Machine builders plug their gripper's cables and air into this panel, on the sloping top of a robot's arm.
- It closes an opening of 106 × 72 mm in a plated plastic cover. Six M4 inserts lie round it, at −55.5, 0 and 55.5 along the slope and ±41 across.
- It carries a 15-pin D-sub (jack screws 33.3 apart) and a 9-pin (25 apart), both put in from the front, and an RJ45 coupler with a 16 mm square body and screws 24 apart.
- Also two M12 and two M10 air fittings, with 14 and 12 mm nuts, and an M12 push button.
- Customers need four M4 threads for a bracket of their own, on 88 × 63 mm.
- It must be earthed, and earth the cover that it lies on.
- Only 2 and 4 mm sheet steel is stocked. 1,500 a year.

With this many odd-shaped holes and no bends, laser-cut sheet is the cheap answer: 2 mm DC01, the thinner stock. It is nickel plated and not painted, because the cover gets its earth through the contact between the two platings.

The panel is 122 × 92, so it overlaps the opening by 7 mm or more all round and reaches the inserts. The D-subs stand across the slope, side by side toward the upper end; the network socket and the button take the lower end, and the air fittings lie between.

Each D-sub has a window 11.4 wide for its rear shell, crossed by a 3.4 slot for the jack screws, so one cut serves both. The customer's four threads are clinched in from behind, and the earth stud from the front. Their holes are drilled after the laser, since a clinched part needs a clean, round hole.

CAD program (CadQuery, mm):

```python
"""User panel."""

import cadquery as cq

CLEAR = {3: 3.4, 4: 4.5, 5: 5.5, 6: 6.6, 10: 11}
SHEET = 2
CLINCH = {3: (4.2, 6.3, 1.5), 4: (5.4, 7.9, 2), 5: (6.4, 8.7, 2)}  # self-clinching nuts: hole, body, height
SNUG_M3 = 3.2
PANEL_SIZE = (122, 92)
PANEL_SCREWS = [(x, y) for x in (-55.5, 0, 55.5) for y in (-41, 41)]
USER_POSTS = [(x, y) for x in (-44, 44) for y in (-31.5, 31.5)]
BUTTON_AT, BUTTON_THREAD = (44, -17), 12
DSUB = {9: (25, 17, 19.3), 15: (33.3, 25.3, 27.5), 37: (63.5, 55.5, 57.7)}  # IEC 60807-3: between the jack screws, widths of the front and rear shells
DSUB_REAR_H, DSUB_PLAY = 10.7, (1.2, 0.7)  # the rear shell's height, and its play in the window
DSUB_AT = {15: (-35, -2), 9: (-14, -10)}
LAN_AT = (42, 10)
LAN_SCREWS = 24
LAN_BODY = 16
AIR = {6: (12, 14, 17), 4: (10, 12, 12)}  # tube: thread, hexagon, height of the barrel
AIR_LINES = [(6, (15, 23)), (6, (18, -2)), (4, (3, -21)), (4, (22, -24))]  # tube, place on the panel
EARTH_PANEL = (-14, 28)


def dsub_cutout(pins):
    """Widths and heights of the window that a D-sub's rear shell passes, and of the slot across it for the jack screws."""
    return [(DSUB[pins][2] + DSUB_PLAY[0], DSUB_REAR_H + DSUB_PLAY[1]), (DSUB[pins][0] + CLEAR[3], CLEAR[3])]


PANEL_ROUNDS = [(*p, CLEAR[4]) for p in PANEL_SCREWS] + [(*p, AIR[tube][0] + 0.3) for tube, p in AIR_LINES] + [(*BUTTON_AT, BUTTON_THREAD + 0.3)]
PANEL_DRILLED = ([(LAN_AT[0], LAN_AT[1] + side * LAN_SCREWS / 2, SNUG_M3) for side in (-1, 1)]
                 + [(*p, CLINCH[4][0]) for p in USER_POSTS] + [(*EARTH_PANEL, 4)])
PANEL_WINDOWS = [(*p, *size[::-1]) for n, p in DSUB_AT.items() for size in dsub_cutout(n)] + [(*LAN_AT, LAN_BODY + 0.5, LAN_BODY + 0.5)]
WINDOW_R = 1


def rounded_plate(w, h, r):
    return cq.Workplane("XY").rect(w, h).extrude(SHEET).edges("|Z").fillet(r)


def cut_sheet(sheet, rounds, windows):
    holes = cq.Workplane("XY")
    for x, y, d in rounds:
        holes = holes.moveTo(x, y).circle(d / 2)
    sheet = sheet.cut(holes.extrude(SHEET))
    for x, y, w, h in windows:
        sheet = sheet.cut(rounded_plate(w, h, WINDOW_R).translate((x, y, 0)))
    return sheet


PANEL_CORNER = 4

panel = cut_sheet(rounded_plate(*PANEL_SIZE, PANEL_CORNER), PANEL_ROUNDS + PANEL_DRILLED, PANEL_WINDOWS)

result = panel
```
